- Bottom member of a rotor cage that turns at 300 rpm round a fixed column. It holds the lower pivots of four swinging carrier racks.
- Datum: its upper plane, and the rotor's axis.
- Four posts, 25 mm thick, stand on it on a 356 mm circle, halfway between the racks. Each ends in a spigot 18 mm across and 4 mm long, with an M10 thread.
- Four pivot plates lie on it, 90° apart. Each has two 9 mm screw holes 175 mm out and 20 mm either side of its centreline, and two 6 mm dowel holes 178 mm out and 36 mm either side.
- A loaded rack weighs about 17 kg, and its pivot is 292 mm out. Half its pull comes here: 17 x 31.4² x 0.3 / 2 = 2.5 kN outward.
- The rotor is balanced in two planes; this is the lower one.
- Room: radius 100 to 325 mm, and 30 mm downward.
- Hot water and surfactant; no rust.
- 30 a year.

With a fixed column in the middle there can be no hub or spokes down here. A closed ring needs none, because the pulls of opposite racks cancel in it. It is 410 mm outside, 300 inside and 12 thick. Four pulls of 2.5 kN bend it in its own plane by about 0.137 x 2500 x 0.178 = 61 N m, or 10 MPa on a section 55 mm wide.

Two dowels place each pivot plate and could take its whole pull: 1250 N on 28 mm² is 44 MPa. M8 threads beside them clamp the plate.

The post seats are 4.5 mm deep for 4 mm spigots, so each post stands on its shoulder, square to the ring. An 11 mm hole behind each seat passes the screw from below. Eight more M8 threads on a 380 mm circle take balancing screws.

It is laser-cut from 316L plate. Seats and dowel holes are then finished in one set-up, since they decide whether the pivots line up.

The part in build123d (millimetres):

```python
"""Rotor ring. Its lower face lies on z = 0; its upper plane, which carries the posts and pivot plates, is at z = 12."""

from math import cos, radians, sin
from build123d import *

LADDER_ANGLES, LADDER_R = (90, 180, 270, 0), 292
WHEEL_T = 12
RING_D = 410
RING_BORE = 300
CAGE_CIRCLE = 356
POST_SPIGOT_D = 18
POST_SPIGOT_L = 4
BALANCE_CIRCLE = 380
DOWEL_D, SUPPORT_DOWELS = 6, [(178 - LADDER_R, y) for y in (-36, 36)]
SUPPORT_SCREWS = [(175 - LADDER_R, y) for y in (-20, 20)]
CLEAR = {3: 3.4, 4: 4.5, 5: 5.5, 6: 6.6, 8: 9, 10: 11, 16: 17.5}  # ISO 273, by the screw's size
PIN_GRIP = 0.02
ADD, CUT = Mode.ADD, Mode.SUBTRACT
MIDDLE = ((0, 0),)
ORIGIN = (0, 0, 0, 0)


def mid(box):
    return (box[0] + box[1]) / 2, (box[2] + box[3]) / 2


def around(r, angles):
    return [(r * cos(radians(a)), r * sin(radians(a))) for a in angles]


def bolt_circle(d, n, start=0):
    return around(d / 2, [start + 360 * k / n for k in range(n)])


def spread(place, points, z=0):
    return [place * Pos(u, v, z) for u, v in points]


def holes(d, points=MIDDLE):
    with Locations(*points):
        Circle(d / 2, mode=CUT)


def stretch(sketch, start, end, mode=ADD, axis="Z", about=ORIGIN):
    """Extrudes a sketch from start to end along an axis; it is drawn in x, y for Z, in y, z for X and in x, z for Y."""
    plane = {"Z": Plane.XY.offset(start), "X": Plane.YZ.offset(start), "Y": Plane.XZ.offset(-end)}[axis]
    u, v = mid(about)
    extrude(sketch.moved(plane.location * Pos(-u, -v)), end - start, dir=plane.z_dir, mode=mode)


def boss(d, start, end, at=MIDDLE, axis="Z", about=ORIGIN, mode=ADD):
    with BuildSketch() as plan, Locations(*at):
        Circle(d / 2)
    stretch(plan.sketch, start, end, mode, axis, about)


def drill(d, start, end, at=MIDDLE, axis="Z", about=ORIGIN):
    boss(d, start, end, at, axis, about, CUT)


CAGE_POSTS = bolt_circle(CAGE_CIRCLE, 4, 45)
BALANCE_HOLES = bolt_circle(BALANCE_CIRCLE, 8, 22.5)


def cage_holes(post_side):
    """Seats for the posts, screws and dowels of the pivot plates, and threads for balancing screws."""
    supports = [Rot(0, 0, a) * Pos(LADDER_R, 0) for a in LADDER_ANGLES]
    drill(CLEAR[10], 0, WHEEL_T, CAGE_POSTS)
    drill(POST_SPIGOT_D, post_side - POST_SPIGOT_L - 0.5, post_side + POST_SPIGOT_L + 0.5, CAGE_POSTS)
    drill(8, 0, WHEEL_T, [p for at in supports for p in spread(at, SUPPORT_SCREWS)])
    drill(DOWEL_D - PIN_GRIP, 0, WHEEL_T, [p for at in supports for p in spread(at, SUPPORT_DOWELS)])
    drill(8, 0, WHEEL_T, BALANCE_HOLES)


with BuildPart() as part:
    with BuildSketch():
        Circle(RING_D / 2)
        holes(RING_BORE)
    extrude(amount=WHEEL_T)
    cage_holes(WHEEL_T)

result = part.part
```
